Please design one small hand knob for three places on a parts washer: one at the front edge of the lid and two on the work grid. That makes 9,000 a year.

At each place an M6 screw comes through a 6.6 mm hole from the far side. It stands 7.6 mm out of the lid and 8.5 mm out of the grid. On the lid the sheet is flat for 12 mm around the hole's centre. On the grid, the neighbouring drain holes begin 8 mm from the centre.

The hand pulls straight away from the sheet, with wet and greasy fingers. Opening the lid takes up to 30 N. The grid with its feet weighs 4.3 kg, so a knob there may carry 42 N. The grid's knobs are under water-based cleaner whenever parts soak.

Greasy fingers can't hold a plain cylinder against a straight pull of 42 N. The knob therefore has a waist, 10 mm in diameter and 10 mm long, under a 14 mm head. That leaves a 2 mm ledge all round for the fingertips to pull on.

The seat is 13 mm across. On the grid it stays within the 8 mm radius where the drain holes begin, and so bears on whole sheet; on the lid it fits the flat area.

The M6 thread is 11 mm deep. The longer screw end, 8.5 mm, clamps the sheet before it reaches the end of the thread, and the shorter still engages 7.6 mm. Around the thread the waist keeps 2 mm of brass.

Brass C360 cuts and taps quickly on a lathe and doesn't rust in the bath. The piece is round throughout: waist and thread are made first, then it is turned round for the tapered crown. It is tumbled and nickel plated.

CAD program (CadQuery, mm):

```python
"""Knob."""

from math import radians, tan
import cadquery as cq

M6 = (6, 1)
KNOB = [(13, 0), (14, 0.5), (14, 19), (10, 22)]
KNOB_WAIST, KNOB_THREAD = (10, 3, 13), 11


def turned(outline):
    """A solid of revolution about z."""
    return (
        cq.Workplane("XZ")
        .polyline([(d / 2, z) for d, z in outline])
        .close()
        .revolve(360, (0, 0), (0, 1))
    )


def rod(d, z0, z1):
    return cq.Workplane("XY", origin=(0, 0, z0)).circle(d / 2).extrude(z1 - z0)


def groove(d, z0, z1):
    return (
        cq.Workplane("XY", origin=(0, 0, z0))
        .circle(d / 2 + 10)
        .circle(d / 2)
        .extrude(z1 - z0)
    )


def drilled(d, z0, z1):
    """A hole from z0 to z1 with the 140 degree point beyond."""
    point = d / 2 * tan(radians(20))
    return turned([(0, z0), (d, z0), (d, z1), (0, z1 + point)])


knob = (
    turned([(0, KNOB[0][1]), *KNOB, (0, KNOB[-1][1])])
    .cut(groove(*KNOB_WAIST))
    .cut(rod(M6[0], 0, KNOB_THREAD))
    .cut(drilled(5, 0, KNOB_THREAD + 3))
)

result = knob
```
